- Carries a robot's forearm from shoulder to elbow, and should balance what it can of its own weight. 400 a year, in dust and spatter.
- Datum: shoulder axis; "out" is from the robot's middle plane.
- Shoulder reducer: face 47 out, spigot 240 × 4, M12 threads in 18° steps on a 270 circle.
- Elbow reducer, 700 up: face 52 out, spigot 184 × 4, M10 threads in 30° steps on a 206 circle.
- End-stop buffers: 207 up, 40 out; they meet faces 18 either side of the centre line.
- Elbow buffers, on the forearm: 84 out; they meet the beam's two flanks, about 550 and 570 up.
- Two hose brackets: M6 pairs 36 apart, 92 and 452 up, 150 out.
- Cable cover: M6 in both flanks, 139 and 478 up, 94 out.
- Earth lead: M5, 200 up, on bare metal.
- Room: the column's drum has a rim of 183 radius, ending 58 out; below, a wall ends 62 out, and a hood lies 364 from the axis.
- Load: 2,500 Nm peak in the arm's plane; 100 kg at the elbow. All sizes in mm.

One casting can be beam, flanges and balance weight together. Ductile iron suits all three: it is heavy below the axis and tough above it. Sand casting suits 400 a year at this size; the flanks have 3° of draft.

The beam lies from 72 to 150 mm out and is hollow, with 10 mm front and back walls. It is weakest just below the elbow's flange, with a section modulus of about 64,000 mm³; even the full 2,500 Nm would give only 39 MPa there. Stiffness sets the size.

Below the shoulder the arm widens into a weight of 351 mm radius, 13 mm clear of the hood. The weight is solid, and with the arm level it offsets about 105 of the 120 Nm that the casting has above the axis. A pocket 28 mm deep in its back would take out some 12 kg, and leave it only about 75 Nm.

Only part of each screw ring is used, because the beam and the weight cover the rest. Twelve M12 hold the shoulder: nine through 13 mm of flange, three long ones through the beam. Ten M10 hold the elbow. Both spigot bores and joint faces are machined.

A lug 36 mm wide meets the buffers, and pads on the flanks take the cover's screws. Round pads would stand about 2 mm proud in the middle of the drafted flanks and tear the sand as the pattern is drawn; so each runs back, 20 mm wide, to the beam's widest edge at 72 mm out. The pads' faces are milled flat, so the pattern can have draft there too.

The part in CadQuery (millimetres):

```python
"""Link arm."""

import math
import cadquery as cq

LINK_LENGTH = 700
PITCH = {3: 0.5, 4: 0.7, 5: 0.8, 6: 1, 8: 1.25, 10: 1.5, 12: 1.75, 20: 1.5}
CLEARANCE = {3: 3.4, 4: 4.5, 5: 5.5, 6: 6.6, 8: 9, 10: 11, 12: 13.5}
COUNTERBORE = {4: 8, 5: 10, 6: 11, 8: 15, 10: 18, 12: 20}
LEAD = 0.5
SPIGOT_PLAY = 0.06
EARTH_SPOT_D = 40
EARTH_SPOT_DEEP = 2
SHOULDER_GEAR = {"radius": 148, "high": 95, "spigot": 120, "case_circle": 270, "case_holes": 20}
ELBOW_GEAR = {"radius": 114, "high": 84, "spigot": 92, "case_circle": 206, "case_holes": 12}
SPIGOT_HIGH = 4
DRAIN_D = 8
SHOULDER_SEAT = 48
SHOULDER_STOP_R = 207
STOP_HALF = 18
ARM_FAR, ARM_NEAR, ARM_DRAFT, ARM_EDGE, WEIGHT_R = 72, 150, 3, 7, 351
ARM_FLANK = [(39, 628), (50, 505), (80, 119), (87, 8), (103, -99), (208, -224), (216, -273)]
ARM_ROOM, ARM_WALL, ARM_WINDOWS, ARM_WINDOW_D = [(27, 604), (64, 160)], 10, (255, 370, 525), 44
HUB_ROOM_HALF, HUB_ROOM_FLOOR = 64, 128
HUB_CONE, HEAD_R, HEAD_RIM, HEAD_CONE, HEAD_BLEND = (121, 78, 118), 130, 66, (92, 88), 5
RING_START, RING_FRONT, RING_REAR, RING_UNDER, JACK_ANGLE = 49.5, range(5), range(-9, -5), range(-4, -1), 58.5
SHEET = 2.5
COVER_FROM = 14
COVER_TO = 505
COVER_WIDE = 92
COVER_NARROW = 54
COVER_SCREWS = (125, 465)
COVER_SCREW_Y = 94
BRACKET_AT = (110, 470)
BRACKET_FOOT = 30
ELBOW_SEAT = 32
COVER_TAPER = math.atan2(COVER_WIDE - COVER_NARROW, COVER_TO - COVER_FROM)


def polar(circle, angles):
    return [(circle / 2 * math.cos(math.radians(a)), circle / 2 * math.sin(math.radians(a))) for a in angles]


def spaced(circle, count, start, only):
    return polar(circle, [start + 360 * k / count for k in only])


SHOULDER_RING_THICK = ARM_FAR + SHOULDER_SEAT - SHOULDER_GEAR["high"]
JACK_BOLT = polar(SHOULDER_GEAR["case_circle"], [90 - JACK_ANGLE])
SHOULDER_RING_BOLTS = spaced(SHOULDER_GEAR["case_circle"], SHOULDER_GEAR["case_holes"], 90 - RING_START, [-k for k in (*RING_FRONT, *RING_REAR)])
SHOULDER_BEAM_BOLTS = spaced(SHOULDER_GEAR["case_circle"], SHOULDER_GEAR["case_holes"], 90 - RING_START, [-k for k in RING_UNDER])
ELBOW_RING_BOLTS = spaced(ELBOW_GEAR["case_circle"], ELBOW_GEAR["case_holes"], 15, range(-2, 8))
BRACKET_BOLTS = [[(x, z - BRACKET_FOOT / 2 - 3) for x in (-18, 18)] for z in BRACKET_AT]


def outline(points):
    """A closed sketch through (u, v) or (u, v, corner): the corner is rounded."""
    sketch = cq.Sketch().polygon([p[:2] for p in (*points, points[0])])
    for u, v, corner in (p for p in points if len(p) == 3):
        sketch = sketch.reset().vertices(cq.selectors.NearestToPointSelector((u, v, 0))).fillet(corner)
    return sketch.reset()


def near(y, z=0):
    """A workplane at y that looks to the near side: x across, y along the arm."""
    return cq.Workplane("XZ", origin=(0, y, z))


def turned(profile, y=0, z=0):
    """A profile in radius and height, revolved about the axis that runs from y to the near side."""
    plane = cq.Plane(origin=(0, y, z), xDir=(1, 0, 0), normal=(0, 0, -1))
    return cq.Workplane(plane).placeSketch(outline(profile)).revolve(360, (0, 0, 0), (0, 1, 0))


def seat(d, deep, y, z):
    """A bore below the face at y, with a lead-in."""
    return turned([(0, 0), (d / 2 + LEAD, 0), (d / 2, LEAD), (d / 2, deep), (0, deep)], y, z)


def tapped(size, length):
    """A blind tapped hole for a screw that reaches in by that length, with the core hole and its point."""
    r, core = size / 2, (size - PITCH[size]) / 2
    end = -math.ceil(2 * (length + 1.5 * PITCH[size])) / 2
    floor = end - math.ceil(2 * PITCH[size])
    profile = [(0, 0), (r, 0), (r, end), (core, end), (core, floor), (0, floor - 0.6 * core)]
    return cq.Workplane("XZ").polyline(profile).close().revolve(360, (0, 0, 0), (0, 1, 0)).val()


shoulder_face, elbow_face = SHOULDER_GEAR["high"] - SHOULDER_SEAT, ELBOW_GEAR["high"] - ELBOW_SEAT

# beam
other = [(-x, z) for x, z in ARM_FLANK]
plan = cq.Face.makeFromWires(
    cq.Workplane("XY")
    .polyline([*reversed(ARM_FLANK), *other])
    .threePointArc((0, -WEIGHT_R), ARM_FLANK[-1])
    .close()
    .val()
)
plan = plan.fillet2D(14, [v for v in plan.Vertices() if v.Y > ARM_FLANK[0][1] - 1])
plan = plan.fillet2D(24, [v for v in plan.Vertices() if v.Y < 0])
plan = plan.fillet2D(300, [v for v in plan.Vertices() if 0 < v.Y < ARM_FLANK[1][1] + 1])
foot = plan.outerWire()
high = ARM_NEAR - ARM_FAR
top = foot.offset2D(-high * math.tan(math.radians(ARM_DRAFT)), "intersection")[0].moved(cq.Location((0, 0, high)))
beam_at = cq.Location((0, -ARM_FAR, 0), (1, 0, 0), 90)
arm = cq.Workplane(obj=cq.Solid.makeLoft([foot, top]).moved(beam_at))
arm = arm.faces("<Y").edges().fillet(ARM_EDGE)

# shoulder hub, blended into the beam's flanks where the two meet
hub = turned([(0, shoulder_face), (SHOULDER_GEAR["radius"] - 1, shoulder_face), (SHOULDER_GEAR["radius"], ARM_FAR), (HUB_CONE[0], ARM_FAR), (HUB_CONE[0] - 1, ARM_FAR + 8, 5), (HUB_CONE[0] - 20, ARM_FAR + 14, 16), HUB_CONE[1:], (0, HUB_CONE[2])])
own_edges = cq.Compound.makeCompound(arm.edges().vals() + hub.edges().vals())
arm = (
    arm.union(hub)
    .edges()
    .filter(lambda e: own_edges.distance(cq.Vertex.makeVertex(*e.positionAt(0.5).toTuple())) > 0.001)
    .fillet(5)
)

# elbow head
arm = arm.union(turned([(0, elbow_face), (HEAD_R, elbow_face), (HEAD_R, HEAD_RIM, 5), (HEAD_CONE[0] + 22, HEAD_RIM + 4, 12), (*HEAD_CONE, 10), (0, HEAD_CONE[1])], z=LINK_LENGTH))

# behind the beam the head is solid out to its rim, and is blended into the beam
behind = cq.Workplane(obj=cq.Solid.extrudeLinear(plan.moved(beam_at), cq.Vector(0, ARM_FAR - elbow_face, 0)))
arm = arm.union(behind.intersect(turned([(0, elbow_face), (HEAD_R, elbow_face), (HEAD_R, ARM_FAR, HEAD_BLEND), (HEAD_R + 2 * HEAD_BLEND, ARM_FAR), (0, ARM_NEAR)], z=LINK_LENGTH)))

for z, gear, face in ((0, SHOULDER_GEAR, shoulder_face), (LINK_LENGTH, ELBOW_GEAR, elbow_face)):  # reliefs behind the reducers' cases
    arm = arm.cut(turned([(0, 0), (gear["spigot"] - 7, 0), (gear["spigot"] - 8, 9, 3), (0, 9)], -face, z))

hub_room = (
    near(-shoulder_face)
    .circle(SHOULDER_GEAR["spigot"] - 10)
    .extrude(HUB_ROOM_FLOOR - shoulder_face)
    .intersect(near(-shoulder_face).rect(2 * HUB_ROOM_HALF, 2 * SHOULDER_GEAR["spigot"]).extrude(HUB_ROOM_FLOOR - shoulder_face))
)
arm_room = (
    near(-ARM_FAR - ARM_WALL)
    .placeSketch(outline([(side * x, z, 12) for side in (1, -1) for x, z in ARM_ROOM[::side]]))
    .extrude(ARM_NEAR - ARM_FAR - 2 * ARM_WALL)
)
arm = arm.cut(hub_room).cut(arm_room)
arm = arm.copyWorkplane(near(-ARM_NEAR)).pushPoints([(0, z) for z in ARM_WINDOWS]).hole(ARM_WINDOW_D, ARM_WALL)

# pads under the cover's screws, run back to the beam's widest edge so that the pattern draws
flanks = []
for side in (1, -1):
    normal = cq.Vector(side * math.cos(COVER_TAPER), 0, math.sin(COVER_TAPER))
    along = cq.Vector(-side * math.sin(COVER_TAPER), 0, math.cos(COVER_TAPER))
    flank = cq.Plane(cq.Vector(side * COVER_WIDE, 0, COVER_FROM) - normal * SHEET, along, normal)
    flanks.append((flank, side))
    back, front = side * ARM_FAR, side * (COVER_SCREW_Y + 10)
    for u in COVER_SCREWS:
        pad = outline([(u - 10, back), (u + 10, back), (u + 10, front, 8), (u - 10, front, 8)])
        arm = arm.union(cq.Workplane(flank).placeSketch(pad).extrude(-22))

# stop lug
arm = arm.union(near(46 - ARM_FAR - 2, SHOULDER_STOP_R).rect(2 * STOP_HALF, 34).extrude(46).edges("|Y").fillet(4))

# seats of the reducers
for z, gear, face in ((0, SHOULDER_GEAR, shoulder_face), (LINK_LENGTH, ELBOW_GEAR, elbow_face)):
    arm = arm.cut(seat(2 * gear["spigot"] + SPIGOT_PLAY, SPIGOT_HIGH + 1, -face, z))

# clearance holes of the reducers' screws
arm = arm.copyWorkplane(near(-shoulder_face - 13 - 12)).pushPoints(SHOULDER_RING_BOLTS).cboreHole(CLEARANCE[12], COUNTERBORE[12], 12, 13 + 12)
arm = arm.copyWorkplane(near(-shoulder_face - 90 - 13)).pushPoints(SHOULDER_BEAM_BOLTS).cboreHole(CLEARANCE[12], COUNTERBORE[12], 13, 90 + 13)
arm = arm.copyWorkplane(near(-elbow_face - 14 - 24, LINK_LENGTH)).pushPoints(ELBOW_RING_BOLTS).cboreHole(CLEARANCE[10], COUNTERBORE[10], 24, 14 + 24)

arm = arm.copyWorkplane(near(-ARM_FAR)).pushPoints(JACK_BOLT).hole(10, SHOULDER_RING_THICK)  # jacking thread
arm = arm.copyWorkplane(near(-ARM_FAR - ARM_WALL)).pushPoints([(0, z) for z in ARM_WINDOWS]).hole(DRAIN_D, ARM_WALL)  # drains

# threads for the cover and the brackets
thread = tapped(6, 12 - SHEET)
for flank, side in flanks:
    arm = (
        arm.copyWorkplane(cq.Workplane(flank))
        .pushPoints([(u, side * COVER_SCREW_Y) for u in COVER_SCREWS])
        .cutEach(lambda loc: thread.moved(loc), True)
    )
arm = arm.copyWorkplane(near(-ARM_NEAR)).pushPoints(BRACKET_BOLTS[0]).cutEach(lambda loc: thread.moved(loc), True)
arm = arm.copyWorkplane(near(-ARM_NEAR)).pushPoints(BRACKET_BOLTS[1]).hole(6, ARM_WALL)

# earth spot and its thread
arm = arm.copyWorkplane(near(-ARM_NEAR)).pushPoints([(0, 200)]).cboreHole(5, EARTH_SPOT_D, EARTH_SPOT_DEEP, ARM_WALL)

result = arm
```
